- Four-pole magnet core of a 50 Hz generator's rotor. It turns at 1,500 rpm, and at 2,000 rpm for two minutes after a fault.
- Stator round it: bore 300 mm, 175 mm long. The air gap at the pole centres is 1.5 mm.
- Flux a pole: 231 V / (4.44 × 50 × 64 turns × 0.83) = 0.020 Wb. The voltage wave should be smooth.
- Shaft: 80.08 mm seat; a key 22 mm wide stands 5 mm out of it. Torque 530 N m.
- Coils: one wound round each pole, 32 mm thick a side, 60 to 115.5 mm from the axis. Each long side holds 1.6 kg of copper: 1.6 × 0.09 × 209² = 6.3 kN outward at 2,000 rpm.
- Damper bars: five a pole, 6 mm, at radius 141 mm, 9° apart.
- Coil support bars: two a pole, 10 mm, 126 mm out along the pole, 50 mm apart.
- Quantity: 1,200 a year.

Overspeed tries to throw the coils off, so each sheet is a complete four-pole cross. No bolted joint has to hold a pole.

The core is 350 stamped sheets of 0.5 mm M400-50A, interlocked in the die. The bore is honed to 80 mm for the 0.08 mm shrink fit.

Poles are 90 mm wide: 0.020 / (0.090 × 0.175) = 1.27 T, which leaves room for leakage flux before the steel saturates. The shoes are 164 mm wide and reach 37 mm past the pole, over the full thickness of the coil. Under the outermost damper hole 15 mm of steel remains. Taking only that, 6,300 × 18 / (175 × 15² / 6) = 17 MPa from the coil; the shoe's own pull adds less.

The pole face curves away from 1.5 mm of gap at the centre to 3 mm at the tips, which smooths the voltage wave. Bar holes have 0.25 mm of play for assembly. The keyway points at a pole's centre, where the steel is deepest.

CAD program (build123d, mm):

```python
"""Rotor core."""

from build123d import *

CORE_X = 265
CORE_L = 175
STATOR_BORE = 300
AIR_GAP, POLES, POLE_W, SHOE_W, SHOE_UNDER, SHOE_TIP = 1.5, 4, 90, 164, 116, 122
DAMPER_D = 6
DAMPER_R = 141
DAMPER_ANGLES = (-18, -9, 0, 9, 18)
SUPPORT_LIP_T = 5
SUPPORT_BAR_D = 10
SUPPORT_BAR_SPAN = 50
BAR_PLAY = 0.25
CORE_SEAT_D = 80
SLIP = 0.04
CORE_KEY = (CORE_X + CORE_L / 2, CORE_SEAT_D, 22, 14, 140, 9)


def polar(r, angle):
    return Rot(0, 0, angle) * Pos(r, 0)


def circle_of(base, pcd, count, start=0):
    return [base * polar(pcd / 2, start + 360 * k / count) for k in range(count)]


SIDES = (-1, 1)
DAMPER_SPOTS = [p for a in DAMPER_ANGLES for p in circle_of(Pos(), 2 * DAMPER_R, POLES, a)]
SUPPORT_BAR_SPOTS = [p * Pos(0, s * SUPPORT_BAR_SPAN / 2) for p in circle_of(Pos(), 2 * (SHOE_UNDER + SUPPORT_LIP_T) + SUPPORT_BAR_D, POLES) for s in SIDES]


def mirrored(half):
    """A line that is symmetric about the y axis, from one half."""
    return [*half, *((-p[0], *p[1:]) for p in half[::-1])]


def keyway(key):
    """The width of the keyway in a bore, and its top's distance from the axis."""
    _, d, w, h, _, sunk = key
    return w + SLIP, d / 2 + h - sunk + 0.3


def keyed_bore(key):
    """The section of a bore with its keyway toward y."""
    with BuildSketch() as bore:
        Circle(key[1] / 2)
        Rectangle(*keyway(key), align=(Align.CENTER, Align.MIN))
    return bore.sketch


def pole_cross():
    """The four poles; each face falls away toward its tips, for a smoother wave."""
    with BuildSketch() as pole:
        with BuildLine():
            Polyline(*mirrored([(SHOE_W / 2, SHOE_TIP), (SHOE_W / 2, SHOE_UNDER), (POLE_W / 2, SHOE_UNDER), (POLE_W / 2, 0)]))
            ThreePointArc((SHOE_W / 2, SHOE_TIP), (0, STATOR_BORE / 2 - AIR_GAP), (-SHOE_W / 2, SHOE_TIP))
        make_face()
    with BuildSketch() as cross:
        for k in range(POLES):
            add(pole.sketch, rotation=360 * k / POLES)
        with Locations(*DAMPER_SPOTS):
            Circle((DAMPER_D + BAR_PLAY) / 2, mode=Mode.SUBTRACT)
        with Locations(*SUPPORT_BAR_SPOTS):
            Circle((SUPPORT_BAR_D + BAR_PLAY) / 2, mode=Mode.SUBTRACT)
    return cross.sketch


with BuildPart() as part:
    with BuildSketch():
        add(pole_cross())
        add(keyed_bore(CORE_KEY), mode=Mode.SUBTRACT)
    extrude(amount=CORE_L)

result = part.part
```
